- Carries spray liquid from a drone's fixed, hollow motor spindle down through the turning rotor hub to the spray nozzle.
- Datum: the spindle's lower end face. Inside the spindle: a plain 12.1 mm bore to 6 mm deep, an M12 × 1 thread from 6 to 16 mm, and a 9 mm bore from 20 mm on.
- Outside: the hub turns round the stem at up to 4,500 rpm. Its 16 mm bore ends 32 mm below the face.
- The outlet end lies 86 mm below the face. It takes a cap with an M18 × 1.5 thread, 12 mm long, and a check valve cartridge 10 × 20 mm.
- A pressed-on cover needs a plain shank and a shoulder 62 mm below the face.
- Flow 1.8 l/min at 3 bar; no leak into the motor.
- Knocks of 400 N on the cap, whose end is 100 mm below the face.
- Crop chemicals. 4,000 a year.

A knock decides the inner end. 400 N at 100 mm is 40 N m, and a thread root is a poor place to bend. So a plain pilot, 12.05 mm across, fills the spindle's mouth ahead of the thread and takes the bending. With its 4 mm bore it sees 236 MPa, which calls for cold-drawn 316 bar. That steel also stands the chemicals.

Beyond the thread a spigot carries an O-ring in a 6.6 mm groove, squeezed by a fifth in the 9 mm bore. The liquid is sealed there, so the thread stays dry and can have thread lock.

The bore is 4 mm at this end, because the groove leaves only 1.3 mm of wall. 1.8 l/min runs through it at 2.4 m/s. Lower down it opens to 5 mm, then to 10 mm for the valve.

The 14 mm shank clears the turning hub by 1 mm all round. Flats 14 mm across on the 16 mm neck take a spanner, so undoing the cap doesn't unscrew the stem.

The part in FreeCAD (millimetres):

```python
"""Nozzle stem. z runs downward, and the spindle's lower end face lies at z = 77."""

import FreeCAD as App
import Part
from FreeCAD import Vector

SPINDLE_BORE = 9
SPINDLE_END = 77
MOUNT_THREAD = 12
MOUNT_ENDS = (71, 61)
MOUNT_PILOT = 12.1
GLAND_Z, GLAND_D, GLAND_W = 55, 6.6, 2.1  # O-ring 6.5 x 1.5, squeezed by a fifth in the spindle's bore, keeps the thread dry
STEM_STEPS = [(14, SPINDLE_END), (32, 110.5), (23, 128), (16, 139)]  # shank, the pressed-on cover's two steps (not cut here) and neck: diameter, and where it starts
STEM_START, STEM_THROAT, STEM_THROAT_END = 52.5, 4, 96
STEM_FLATS, STEM_FLATS_Z, STEM_FLATS_L, STEM_FLATS_R = 14, 145, 6, 2  # a spanner holds the stem here while the cap is undone
STEM_END = 163
STEM_THREAD = 18
STEM_BORE = 5
VALVE_D = 10
VALVE_L = 20
KNOB_START = 151


def turned(profile):
    """A body of revolution from (radius, place along the axis) corners."""
    points = [Vector(r, 0, z) for r, z in profile]
    face = Part.Face(Part.makePolygon(points + points[:1]))
    return face.revolve(Vector(0, 0, 0), Vector(0, 0, 1), 360)


STEM_MOUNT = (MOUNT_ENDS[1] + 2, MOUNT_ENDS[0] + 0.5)  # its thread runs out in the pilot, without a relief


def stem_shank():
    """From the inner end: the seal's spigot, thread, pilot and shank."""
    spigot, crest, pilot, (shank, seat), (neck, end) = SPINDLE_BORE / 2 - 0.05, MOUNT_THREAD / 2, MOUNT_PILOT / 2 - 0.025, STEM_STEPS[0], STEM_STEPS[-1]
    return [(spigot - 0.4, STEM_START), (spigot, STEM_START + 0.4), (spigot, STEM_MOUNT[0]), (crest - 0.7, STEM_MOUNT[0]), (crest, STEM_MOUNT[0] + 0.7), (crest, STEM_MOUNT[1]), (pilot, STEM_MOUNT[1] + 0.5),
            (pilot, seat), (shank / 2 - 0.2, seat), (shank / 2, seat + 0.2), (shank / 2, end), (neck / 2, end)]


def make_nozzle_stem():
    """Stainless, like the spindle, and set in it with thread lock. It bears a knock of 400 N on the cap."""
    neck, crest = STEM_STEPS[-1][0] / 2, STEM_THREAD / 2
    part = turned([(STEM_THROAT / 2, STEM_START), *stem_shank(), (neck, KNOB_START), (crest, KNOB_START), (crest, STEM_END - 1), (crest - 1, STEM_END),
                   (VALVE_D / 2, STEM_END), (VALVE_D / 2, STEM_END - VALVE_L), (STEM_BORE / 2, STEM_END - VALVE_L), (STEM_BORE / 2, STEM_THROAT_END), (STEM_THROAT / 2, STEM_THROAT_END - 0.2)])
    part = part.cut(ring(SPINDLE_BORE, GLAND_D, GLAND_Z - GLAND_W / 2, GLAND_Z + GLAND_W / 2))
    low, high = STEM_FLATS_Z - STEM_FLATS_L / 2, STEM_FLATS_Z + STEM_FLATS_L / 2
    for side in (-1, 1):
        y = side * (STEM_FLATS / 2 + STEM_FLATS_R)
        left, right = y - STEM_FLATS_R, y + STEM_FLATS_R
        slot = Part.Wire([
            Part.LineSegment(Vector(-crest, right, low), Vector(-crest, right, high)).toShape(),
            Part.Arc(Vector(-crest, right, high), Vector(-crest, y, high + STEM_FLATS_R), Vector(-crest, left, high)).toShape(),
            Part.LineSegment(Vector(-crest, left, high), Vector(-crest, left, low)).toShape(),
            Part.Arc(Vector(-crest, left, low), Vector(-crest, y, low - STEM_FLATS_R), Vector(-crest, right, low)).toShape(),
        ])
        part = part.cut(Part.Face(slot).extrude(Vector(2 * crest, 0, 0)))
    return part.removeSplitter()


def ring(outside, bore, start, end):
    return turned([(bore / 2, start), (outside / 2, start), (outside / 2, end), (bore / 2, end)])


result = make_nozzle_stem()
Part.show(result)
```
